- Keeps a robot's wrist arms centred on their axle.
- The axle is a 12.7 mm hexagon. On it, at each side, sits an arm's hub, whose outer face is 57.15 mm from the middle. The bearing's inner ring begins at 92.05 mm.
- The part fills the space between hub and ring and turns with them.
- The inner ring is 19 mm across. The outer ring, which stands still, starts at 19.1 mm and must not be touched.
- Load: only a sideways knock, about 46 N along the axle. The axle's end screws don't squeeze the part.
- Indoors, 110° of swing. 2 a year.

The gap is 92.05 − 57.15 = 34.9 mm, and the sleeve is 34.6 mm long. The full 34.9 mm would leave no play: a print 0.2 mm too long would jam between hub and ring and push on the bearing. With 0.3 mm of play, such a print still has 0.1 mm to spare.

The outside is 18 mm. At 19 mm, like the inner ring, it wouldn't keep off the outer one: that ring would start only 0.05 mm beyond the sleeve's rim, while the play in the bore lets the sleeve sit 0.1 mm off centre, so it could rub there. The 18 mm leave about 0.4 mm of room at the worst.

The bore is a hexagon of 12.9 mm, which slides on the axle and keeps the sleeve centred to 0.1 mm without a fastener. With the outside at 18 mm, about 1.6 mm of wall is left at the hexagon's corners.

The ends then have 110 mm² of area, so a 46 N knock presses with 0.4 MPa. Plastic carries that easily, and a printed PETG sleeve comes out with its hexagon finished. In metal the hexagon would have to be broached through 35 mm for no gain.

The part in CadQuery (millimetres):

```python
"""Axle sleeve. z = 0 is its end at the hub, 57.15 from the axle's middle; Z points outward along the axle."""

import math
import cadquery as cq

TUBE_W = 25.4
THICK = 6.35
HEX = 12.7
HEX_RING = 19

GAP = 15.9
STAGE_X = 152.4
CARRIAGE_X = STAGE_X - TUBE_W - GAP
ARM_X = 38.1
CHEEK_X = CARRIAGE_X - TUBE_W / 2 - THICK

PRINTED_HEX = HEX + 0.2
SLEEVE_D = HEX_RING - 1  # keeps off the bearing's outer ring, which starts at 19.1
SLEEVE_PLAY = 0.3  # along the axle, so that a print slightly too long doesn't jam
AXLE_SLEEVE = CHEEK_X - ARM_X - TUBE_W / 2 - THICK - SLEEVE_PLAY
length = AXLE_SLEEVE
bore = PRINTED_HEX

# Corners toward X.
result = (
    cq.Workplane("XY")
    .circle(SLEEVE_D / 2)
    .polygon(6, 2 * bore / math.sqrt(3))
    .extrude(length)
)
```
